- Mounts a welding torch on a robot's tool flange and keeps welding voltage off the arm.
- Datum: the flange's front face, on its axis; plus is toward the torch.
- Flange: 61.96 mm pilot, standing 4 mm proud of its shoulder; eight M4 threads on 56 mm; on the same circle, midway between two threads, a 3 mm dowel that stands out 5 mm. Round the shoulder, and level with it, lies a ring 108 mm across that doesn't turn with the flange.
- Torch: 41.9 mm spigot, 3 mm long; four 5.5 mm holes on 76 mm, the first 45° from the dowel; base 88 mm across and 8 mm thick.
- A cable stem up to 36 mm thick passes through the middle.
- Payload pulls with 180 N, 70 mm ahead of the flange, in any direction.
- Heat and spatter from the arc; the torch must come back to the same place.
- Annual quantity 4,000.

It must insulate, stay stiff when warm and hold a thread. Phenolic laminate does all three, where a thermoplastic would creep under the screws. I turn it from a blank of 20 mm sheet, so that the threads cross the layers; in tube they would run between the layers and split them.

The disc is 88 mm across, like the torch's base, with 12 mm between the two metal faces. A 3 mm rim reaches back over the flange's pilot and centres the piece; it ends 1 mm short of the shoulder and of the fixed ring. A 42 mm bore centres the torch and lets the stem through.

Two separate sets of screws keep metal from bridging the joint. Eight M4 heads sink 6.5 mm deep, so they end 2.5 mm below the torch and still bear on 5.5 mm of laminate. The torch's four M5 screws thread into the laminate itself. These threads run right through, so the screws must be M5 × 20: they end 4 mm short of the flange's shoulder, where M5 × 25 would touch it and put welding voltage on the arm. The payload puts 180 N × 58 mm = 10 N m on them, at most about 140 N a screw. A 3.1 mm hole over the dowel restores the insulator's angle.

A second dowel, 3 × 10 mm, restores the torch's own angle. The torch's base covers the M4 heads, so it always comes off first, and on the M5 screws alone its 5.5 mm holes would let it turn 0.4° either way: 0.7 mm at the wire's tip, 101 mm off the axis. The dowel is pressed 6 mm deep into the insulator, on the 76 mm circle and at the flange dowel's angle. Its hole is reamed to 3 mm and blind; the drill goes 1.5 mm deeper than the reamer, which leaves 7.5 mm of laminate behind it. The dowel stands out 4 mm, and I ask the torch's designer for a hole to match in the base, 3.1 mm across and 5 mm deep, so that the base lifts off the dowel and is still centred by its spigot. Until the base has that hole it can't seat over the dowel, so the dowel stays out and the torch's angle isn't restored. Dowel and spigot each have 0.05 mm of play either way, together 0.1 mm × 101 / 38 = 0.27 mm either way at the wire's tip, so the tip can return up to 0.5 mm from where it was. Robot welding commonly allows half the wire's thickness, 0.6 mm with 1.2 mm wire. If the insulator comes off too, its own dowel and pilot add 0.07 mm × 101 / 28 = 0.25 mm either way, and the tip can return 1 mm off: the robot's tool point must then be set anew.

The part in build123d (millimetres):

```python
"""Torch insulator. The flange's front face lies at z = 100, and z points toward the torch."""

import math
from collections import namedtuple
from build123d import *

FLANGE_X = 100
DRAFT = 1.5
STOCK = 2  # on machined faces of castings
LEAD_IN = 0.5
PLAY = 0.04  # comes off every pilot
GRIP = 0.01  # N7 seats for the outer rings of the small bearings
PITCH = {3: 0.5, 4: 0.7, 5: 0.8, 6: 1, 8: 1.25, 10: 1.5, 12: 1.75, 32: 1.5}
CLEAR = {3: 3.4, 4: 4.5, 5: 5.5, 6: 6.6, 8: 9, 10: 11, 12: 13.5}
CAP_HEAD = {3: 5.5, 4: 7, 5: 8.5, 6: 10, 8: 13, 10: 16, 12: 18}  # ISO 4762
FACE_GROOVE = (3.4, 1.9)
Motor = namedtuple("Motor", "square length flange spigot spigot_h circle screw shaft shaft_len key")
MAIN_MOTOR = Motor(110, 176, 12, 95, 5, 130, 8, 19, 45, 6)
ROLL_MOTOR = Motor(60, 126, 7, 50, 3, 70, 5, 14, 30, 5)
Cycloid = namedtuple("Cycloid", "length carrier case case_from case_to flange flange_from seat circle screw out_circle out_screw dowel face_ring ratio")
MAIN_REDUCER = Cycloid(69.5, 140, 160, 10, 62, 183, 24, 44, 171, 6, 116, 10, 8, 90, 121)
OUT_SCREWS = 8
INPUT_D, INPUT_SEAL = 30, (30, 45, 7)
SMALL_BEARING, PULLEY_BEARING = (8, 10.6, 16, 5), (8, 12.5, 22, 7)  # 688 and 608: bore, split, outside, width
TRUNNION_BEARING = (45, 49.2, 58, 7)
SMALL_SEAT, PULLEY_SEAT = ((outside - GRIP, width) for *_, outside, width in (SMALL_BEARING, PULLEY_BEARING))
FLANGE_BEARING = (70, 77, 86, 8)  # crossed roller
PIN_D = 20
PIN_SUNK = 40
PIN_FREE = 40
PLATE_Z, J1_MOTOR_Z, PLATE_D, PLATE_PILOT = 178, 204, 148, 84
ROLL_REAR = 110
ROLL_OUT = 216
ROLL_BORE = 55
ROLL_TEETH = (47, 77)
ROLL_GEAR_X = 136
ROLL_GEAR_W = 10
ROLL_GEAR_CIRCLE = 62
MODULE, BACKLASH = 1, 0.06
CABLE_BORE = 50
TUBE_D = 54
TUBE_COLLAR = (60, 3)
FLOOR_Y = (-88, 67)
PULLEY_LIFT = 4
CAP_PILOT, CAP_D, CAP_CIRCLE = 71, 88, 80
TRUNNION_D = 72
TRUNNION_CIRCLE = 60
SLIDE_FIT = 0.02  # of journals that float along their bearing
KEEPER_CIRCLE = 29
NOSE_R = 54
BEND_Y = 38
BEND_HUB_CIRCLE = 62
BEND_BORE = 54
WRIST_TEETH = (40, 60)
GEAR_Y = -58
BEARING_X = 77
RING_ROOM_X = 51
RING_SEAL_X = 62
RING_CIRCLE = 57
SLEEVE_SEAT = 5.5
RETAINER_CIRCLE, RETAINER_T, FLANGE_SEAL = 97, 8, (75, 87, 6)
CLAMP_GAP = 0.1  # retainer and ring gear stand off their seats, so that they clamp the flange bearing's rings
TOOL_PILOT, TOOL_CIRCLE = 62, 56
SHAFT_D = 8
SHAFT_FLAT = 3.2
GEAR_SPAN = (4.5, 11.5)
ADAPTER_D, ADAPTER_T, MOUNT_CIRCLE = 88, 12, 76
SWIVEL_HEX = 30
SPINDLE_D, SPINDLE_CIRCLE, SPINDLE_SHOULDER, SPINDLE_LENGTH, SPINDLE_NOSE = 42, 26, 64, 82, (16, 13)  # the nose, and across its flats
FWD = (1, 0, 0)
AFT = (-1, 0, 0)
LEFT = (0, 1, 0)
UP = (0, 0, 1)
DOWN = (0, 0, -1)


def at(x, y, z, way=UP, across=None):
    """A place whose z points along way."""
    return Plane((x, y, z), x_dir=across or ((0, way[0], 0) if way[0] else FWD), z_dir=way).location


def ring(centre, circle, count, start=None):
    """Places on a bolt circle; unless start is given, they straddle the x axis."""
    start = 180 / count if start is None else start
    return [centre * Rot(0, 0, start + 360 * k / count) * Pos(circle / 2, 0) for k in range(count)]


def oblong(u0, u1, v0, v1, r):
    """The corner circles of a rounded rectangle."""
    return [(u0 + r, v0 + r, r), (u1 - r, v0 + r, r), (u1 - r, v1 - r, r), (u0 + r, v1 - r, r)]


def contour(circles, inset=0, axis="Z", height=0):
    """Arcs and tangents, anticlockwise round circles (u, v, r); a negative r bends the outline inward."""
    point = {"X": lambda u, v: (height, u, v), "Y": lambda u, v: (u, height, v), "Z": lambda u, v: (u, v, height)}[axis]

    def on(circle, angle):
        u, v, r = circle
        return point(u + (r - inset) * math.cos(angle), v + (r - inset) * math.sin(angle))

    if len(circles) == 1:
        u, v, r = circles[0]
        return Wire.make_circle(r - inset, Plane(point(u, v), z_dir={"X": FWD, "Y": LEFT, "Z": UP}[axis]))
    pairs = list(zip(circles, circles[1:] + circles[:1]))
    normals = [math.atan2(b[1] - a[1], b[0] - a[0]) - math.acos((a[2] - b[2]) / math.dist(a[:2], b[:2])) for a, b in pairs]
    edges = []
    for k, (a, b) in enumerate(pairs):
        start, end = normals[k - 1], normals[k]
        turn = (end - start) % math.tau - math.tau * (a[2] < 0)
        edges += [Edge.make_three_point_arc(on(a, start), on(a, start + turn / 2), on(a, end)), Edge.make_line(on(a, end), on(b, end))]
    return Wire(edges)


def slab(circles, axis, low, high, widest=None, rounds=(0, 0), inset=0, draft=DRAFT):
    """A contour drawn from low to high along the axis, with draft from where it is widest, and its two rims rounded."""
    widest = low if widest is None else widest
    levels = [low, widest, high] if low < widest < high else [low, high]
    slope = math.tan(math.radians(draft))
    solid = Solid.make_loft([contour(circles, inset + slope * abs(h - widest), axis, h) for h in levels], ruled=True)
    for end, radius in zip((0, -1), rounds):
        if radius:
            solid = solid.fillet(radius, solid.faces().sort_by({"X": Axis.X, "Y": Axis.Y, "Z": Axis.Z}[axis])[end].edges())
    return solid


def turned(profile, place=Location()):
    """A profile of (r, z) or (r, z, corner radius), revolved about z."""
    with BuildPart() as blank:
        with BuildSketch(Plane.XZ) as half:
            Polygon(*[corner[:2] for corner in profile], align=None)
            for r, z, radius in (corner for corner in profile if len(corner) == 3):
                fillet(half.vertices().sort_by_distance((r, z, 0))[0], radius)
        revolve(axis=Axis.Z)
    return place * blank.part.solid()


def stepped(outside, inside=(), edge=LEAD_IN):
    """The profile of a lathe piece from its steps (diameter, from, to), with every outer corner chamfered."""
    ends = [(0, outside[-1][2]), (0, outside[0][1])]
    corners = [(d / 2, z) for d, *span in outside for z in span] + ([(d / 2, z) for d, *span in inside for z in span][::-1] or ends)
    profile = []
    for before, here, after in zip(corners[-1:] + corners, corners, corners[1:] + corners[:1]):
        a, b = Vector(before) - Vector(here), Vector(after) - Vector(here)
        size = min(edge, a.length / 2.5, b.length / 2.5)
        if size and here[0] and a.cross(b).Z < 0:
            profile += [tuple(Vector(here) + leg.normalized() * size)[:2] for leg in (a, b)]
        else:
            profile.append(here)
    return profile


def rod(place, d, low, high):
    return place * Solid.make_cylinder(d / 2, high - low, Plane.XY.offset(low))


def gear_outline(teeth):
    """Involute teeth of 20 degrees, the first of them on x."""
    pitch = MODULE * teeth / 2
    base, root, tip = pitch * math.cos(math.radians(20)), pitch - 1.25 * MODULE, pitch + MODULE

    def involute(r):
        pressure = math.acos(min(base / r, 1))
        return math.tan(pressure) - pressure

    def flank(k, side, r):
        angle = math.tau * k / teeth + side * ((math.pi * MODULE / 2 - BACKLASH) / (2 * pitch) + involute(pitch) - involute(r))
        return r * math.cos(angle), r * math.sin(angle)

    edges = []
    for k in range(teeth):
        edges += [Edge.make_three_point_arc(*(flank(k, side, r) for r in (root, pitch, tip))) for side in (-1, 1)]
        edges += [Edge.make_line(flank(k, -1, tip), flank(k, 1, tip)), Edge.make_line(flank(k, 1, root), flank(k + 1, -1, root))]
    return Face(Wire(edges))


Cut = namedtuple("Cut", "kind name places size depth raw", defaults=(0, 0))


def facing(name, places, size, hole=0, height=STOCK + 2):
    """A flat: a diameter or (length, width), round a hole that needs no cut."""
    return Cut("face", name, places, size, height, hole)


def recess(name, places, d, depth, cored=0):
    return Cut("recess", name, places, d, depth, cored)


def face_groove(name, places, bore):
    """For an O-ring of that bore."""
    return Cut("groove", name, places, bore + 2 * FACE_GROOVE[0], FACE_GROOVE[1], bore)


def drilled(name, places, d, depth):
    return Cut("drill", name, places, d, depth)


def reamed(name, places, d, depth):
    return Cut("ream", name, places, d, depth)


def tapped(name, places, m, depth, core_depth=0):
    return Cut("tap", name, places, m, depth, core_depth or depth + 2 * PITCH[m])


def cutters(cut):
    """What a machined feature takes away."""
    if cut.kind == "notch":
        return [place * slab([(0, 0, cut.size / 2), (cut.raw, 0, cut.size / 2)], "Z", -cut.depth, 0, draft=0) for place in cut.places]
    if cut.kind == "slot":
        outline = Face(contour([(-cut.raw, 0, cut.size / 2), (cut.raw, 0, cut.size / 2)]))
        return [place * Solid.extrude(outline, (0, 0, -cut.depth)) for place in cut.places]
    if cut.kind in ("collar", "land"):
        return [turned([(cut.raw / 2, 0), (cut.size / 2, 0), (cut.size / 2, cut.depth), (cut.raw / 2, cut.depth)], place) for place in cut.places]
    if cut.kind == "pocket":
        length, width = cut.size
        return [place * slab(oblong(-length / 2, length / 2, -width / 2, width / 2, 6), "Z", 0, cut.depth, draft=0) for place in cut.places]
    if cut.kind in ("face", "back face"):
        if isinstance(cut.size, tuple):
            length, width = cut.size
            return [place * Solid.make_box(length, width, cut.depth, Plane((-length / 2, -width / 2, 0))) for place in cut.places]
        return [rod(place, cut.size, 0, cut.depth) for place in cut.places]
    r, floor = cut.size / 2, -cut.depth
    if cut.kind == "groove":
        return [turned([(cut.raw / 2, floor), (r, floor), (r, 0), (cut.raw / 2, 0)], place) for place in cut.places]
    wall = [(r, floor), (r, -LEAD_IN), (r + LEAD_IN, 0)] if cut.kind == "seat" else [(r, floor), (r, 0)]
    if cut.kind in ("tap", "ream"):
        core, end = (r - PITCH[cut.size] / 2, -cut.raw) if cut.kind == "tap" else (r - 0.1, floor - 1)
        wall = [(core, end), (core, floor), *wall]
    point = wall[0][0] * math.tan(math.radians(20)) * (cut.kind in ("drill", "tap", "ream"))
    tool = turned([(0, wall[0][1] - point), *wall, (0, 0)])
    return [place * tool for place in cut.places]


def machine(cuts):
    """Cuts the features out of the piece that is being built, one after another."""
    for cut in cuts:
        add(cutters(cut), mode=Mode.SUBTRACT)


TOP = Location()
PLATE_T_J1 = J1_MOTOR_Z - PLATE_Z
GEAR_END = ROLL_GEAR_X + ROLL_GEAR_W
ADAPTER_END = FLANGE_X + ADAPTER_T
PULLEY_END, COLLAR_D = PULLEY_LIFT + 19, 11
SHAFT_END = PULLEY_END - 0.3  # short of the pulley's face, so that the end screw clamps pulley and inner ring to the collar
BEARING_FLOOR = PULLEY_LIFT - PULLEY_BEARING[3]
J5_TAIL, J6_FLOOR = BEND_Y - FLOOR_Y[1] - SMALL_BEARING[3], FLOOR_Y[0] - GEAR_Y
J6_TEETH = [J6_FLOOR + z for z in GEAR_SPAN]
GENERATOR_PILOT, GENERATOR_CIRCLE, GENERATOR_WEB = 18, 25, (-19, -15)
SLEEVE_CONE = 6.5  # 25 degrees, to DIN 3760: the ring gear's seal goes on blind, lip first
SLEEVE_X = (RING_ROOM_X - SLEEVE_SEAT + 0.3, RING_SEAL_X - 3, FLANGE_X - 8, FLANGE_X - 2)  # its foot, the end of the seal's track, and the web that keeps the torch's swivel still
STEPS = {
    "J1 motor plate": ([(PLATE_PILOT - PLAY, -PLATE_T_J1 - 5, -PLATE_T_J1), (142, -PLATE_T_J1, 3 - PLATE_T_J1), (PLATE_D, 3 - PLATE_T_J1, 0)], [(INPUT_D + 6, -PLATE_T_J1 - 5, -13), (INPUT_SEAL[1], -13, -6), (MAIN_MOTOR.spigot, -6, 0)]),
    "J4 pinion": ([(26, 8, ROLL_GEAR_X - ROLL_REAR), (MODULE * (ROLL_TEETH[0] + 2), ROLL_GEAR_X - ROLL_REAR, GEAR_END - ROLL_REAR)], [(ROLL_MOTOR.shaft, 8, GEAR_END - ROLL_REAR)]),
    "J4 gear": ([(MODULE * (ROLL_TEETH[1] + 2), ROLL_GEAR_X, GEAR_END)], [(ROLL_BORE, ROLL_GEAR_X, GEAR_END - 2), (68, GEAR_END - 2, GEAR_END)]),
    "Guide tube": ([(TUBE_D, ROLL_REAR - 1, ROLL_OUT), (TUBE_COLLAR[0] - PLAY, ROLL_OUT, ROLL_OUT + TUBE_COLLAR[1])], [(CABLE_BORE, ROLL_REAR - 1, ROLL_OUT + TUBE_COLLAR[1])]),
    "J5 reducer cap": ([(BEND_BORE - PLAY, -12, -10), (CAP_PILOT - PLAY, -10, 0), (CAP_D, 0, 4)], [(36, -12, -9), (19, -9, BEARING_FLOOR), (PULLEY_SEAT[0], BEARING_FLOOR, 4)]),
    "J5 input shaft": ([(SHAFT_D - SLIDE_FIT, J5_TAIL, J5_TAIL + 7), (COLLAR_D, J5_TAIL + 7, GENERATOR_WEB[0]), (GENERATOR_PILOT - PLAY, *GENERATOR_WEB), (32, GENERATOR_WEB[1], -10), (COLLAR_D, -10, BEARING_FLOOR), (SHAFT_D, BEARING_FLOOR, SHAFT_END)], []),
    "Trunnion": ([(TRUNNION_BEARING[0] - SLIDE_FIT, -17, 0), (TRUNNION_D, 0, 4)], [(36, -17, -7), (19, -7, BEARING_FLOOR), (PULLEY_SEAT[0], BEARING_FLOOR, 4)]),
    "J6 input shaft": ([(SHAFT_D - SLIDE_FIT, J6_FLOOR - SMALL_BEARING[3], J6_FLOOR + 2), (COLLAR_D, J6_FLOOR + 2, J6_TEETH[0]), (MODULE * (WRIST_TEETH[0] + 2), *J6_TEETH), (COLLAR_D, J6_TEETH[1], BEARING_FLOOR), (SHAFT_D, BEARING_FLOOR, SHAFT_END)], []),
    "Wrist gear": ([(14, CLAMP_GAP, GEAR_SPAN[0]), (MODULE * (WRIST_TEETH[1] + 2), *GEAR_SPAN)], []),
    "Seal sleeve": (
        [(TUBE_D + 0.06, SLEEVE_X[0], RING_ROOM_X), (57, RING_ROOM_X, RING_ROOM_X + 2), (TUBE_D, RING_ROOM_X + 2, SLEEVE_X[1]), (CABLE_BORE - 2, SLEEVE_X[1] + SLEEVE_CONE, SLEEVE_X[3])],
        [(CABLE_BORE, *SLEEVE_X[:2]), (CABLE_BORE - 6, *SLEEVE_X[1:3]), (SWIVEL_HEX, *SLEEVE_X[2:])],
    ),
    "Tool flange": ([(FLANGE_BEARING[0], BEARING_X - 2, BEARING_X + FLANGE_BEARING[3]), (FLANGE_SEAL[0], BEARING_X + FLANGE_BEARING[3], FLANGE_X - 4), (TOOL_PILOT - PLAY, FLANGE_X - 4, FLANGE_X)], [(CABLE_BORE, BEARING_X - 2, FLANGE_X)]),
    "Bearing retainer": ([(FLANGE_BEARING[2] - PLAY, -3, CLAMP_GAP), (2 * NOSE_R, CLAMP_GAP, RETAINER_T)], [(80, -3, 2), (FLANGE_SEAL[1], 2, RETAINER_T)]),
    "Torch insulator": ([(ADAPTER_D, FLANGE_X - 3, ADAPTER_END)], [(TOOL_PILOT, FLANGE_X - 3, FLANGE_X), (42, FLANGE_X, ADAPTER_END)]),
    "Spool spindle": ([(SPINDLE_D, 0, SPINDLE_SHOULDER), (SPINDLE_NOSE[0], SPINDLE_SHOULDER, SPINDLE_LENGTH)], []),
    "Stop pin": ([(PIN_D - PLAY, -PIN_SUNK, PIN_FREE)], []),
}


def counterbored(name, places, m, thickness, sunk):
    return [drilled(name, places, CLEAR[m], thickness + 1), recess(name + "' heads", places, CAP_HEAD[m] + 1, sunk)]


def shaft_flat(start, end, height=SHAFT_FLAT):
    return facing("flat", [at(height, 0, (start + end) / 2, FWD)], (10, end - start), height=1)


KEEPERS = ring(Pos(0, 0, 4), KEEPER_CIRCLE, 2)
J1_PLUG = at(-PLATE_D / 2 + 0.5, 0, -16.5, AFT)
PINION_SET_SCREW = at(0, 13, 17, LEFT)
PULLEY_END_CUTS = [tapped("end screw", [Pos(0, 0, SHAFT_END)], 4, 9), shaft_flat(PULLEY_LIFT + 1, PULLEY_LIFT + 9)]
CUTS = {
    "J1 motor plate": [
        *counterbored("carrier screws", ring(TOP, MAIN_REDUCER.out_circle, OUT_SCREWS), 10, PLATE_T_J1, 11),
        tapped("motor screws", ring(TOP, MAIN_MOTOR.circle, 4), MAIN_MOTOR.screw, 15),
        facing("plug's flat", [J1_PLUG], 12, height=1),
        tapped("grease outlet", [J1_PLUG], 6, 9, 57),
        face_groove("O-ring groove", [at(0, 0, -PLATE_T_J1, DOWN)], MAIN_REDUCER.face_ring),
    ],
    "J4 pinion": [tapped("set screw", [PINION_SET_SCREW], 4, 8)],
    "J4 gear": [drilled("screws", ring(at(0, 0, ROLL_GEAR_X, DOWN), ROLL_GEAR_CIRCLE, 6), CLEAR[3], 9)],
    "J5 reducer cap": [drilled("beam screws", ring(Pos(0, 0, 4), CAP_CIRCLE, 8), CLEAR[4], 5), drilled("reducer screws", ring(Pos(0, 0, 4), BEND_HUB_CIRCLE, 12), CLEAR[3], 15), tapped("keepers", KEEPERS, 3, 6.5)],
    "J5 input shaft": [tapped("generator screws", ring(at(0, 0, GENERATOR_WEB[1], DOWN), GENERATOR_CIRCLE, 4), 3, 6.5), *PULLEY_END_CUTS],
    "Trunnion": [drilled("beam screws", ring(Pos(0, 0, 4), TRUNNION_CIRCLE, 4), CLEAR[4], 5), tapped("keepers", KEEPERS, 3, 6.5)],
    "J6 input shaft": PULLEY_END_CUTS,
    "Tool flange": [
        tapped("tool screws", ring(Pos(0, 0, FLANGE_X), TOOL_CIRCLE, 8), 4, 8),
        reamed("tool dowel", ring(Pos(0, 0, FLANGE_X), TOOL_CIRCLE, 1, 0), 3, 5),
        tapped("ring gear screws", ring(at(0, 0, BEARING_X - 2, DOWN), RING_CIRCLE, 8, 0), 3, 8),
    ],
    "Bearing retainer": [
        *counterbored("screws", ring(Pos(0, 0, RETAINER_T), RETAINER_CIRCLE, 8), 3, RETAINER_T, 3),
        reamed("J6 zero pin", ring(Pos(0, 0, RETAINER_T), RETAINER_CIRCLE, 1, 0), 4, RETAINER_T + 1),  # a gauge spans it and the tool dowel
    ],
    "Torch insulator": [
        *counterbored("flange screws", ring(Pos(0, 0, ADAPTER_END), TOOL_CIRCLE, 8), 4, ADAPTER_T, 6.5),
        drilled("dowel", ring(Pos(0, 0, ADAPTER_END), TOOL_CIRCLE, 1, 0), 3.1, ADAPTER_T + 1),
        reamed("torch dowel", ring(Pos(0, 0, ADAPTER_END), MOUNT_CIRCLE, 1, 0), 3, 6),  # blind, to keep welding voltage off the flange
        tapped("torch screws", ring(Pos(0, 0, ADAPTER_END), MOUNT_CIRCLE, 4), 5, ADAPTER_T + 5),
    ],
    "Spool spindle": [
        tapped("post screws", ring(at(0, 0, 0, DOWN), SPINDLE_CIRCLE, 3, 0), 8, 20),
        tapped("drag stud", [Pos(0, 0, SPINDLE_LENGTH)], 8, 19),
        facing("flats", [at(side * SPINDLE_NOSE[1] / 2, 0, SPINDLE_LENGTH - 5, (side, 0, 0)) for side in (1, -1)], (12, 12), height=2),
    ],
}
name = "Torch insulator"
teeth = 0
hole = None

with BuildPart() as piece:
    with BuildSketch(Plane.XZ):
        Polygon(*stepped(*STEPS[name], edge=0 if teeth else LEAD_IN), align=None)
    revolve(axis=Axis.Z)
    if teeth:
        extrude(gear_outline(teeth), amount=GEAR_END + 1, both=True, mode=Mode.INTERSECT)
    if hole:
        extrude(hole, amount=GEAR_END, both=True, mode=Mode.SUBTRACT)
    machine(CUTS.get(name, []))

result = piece.part
```
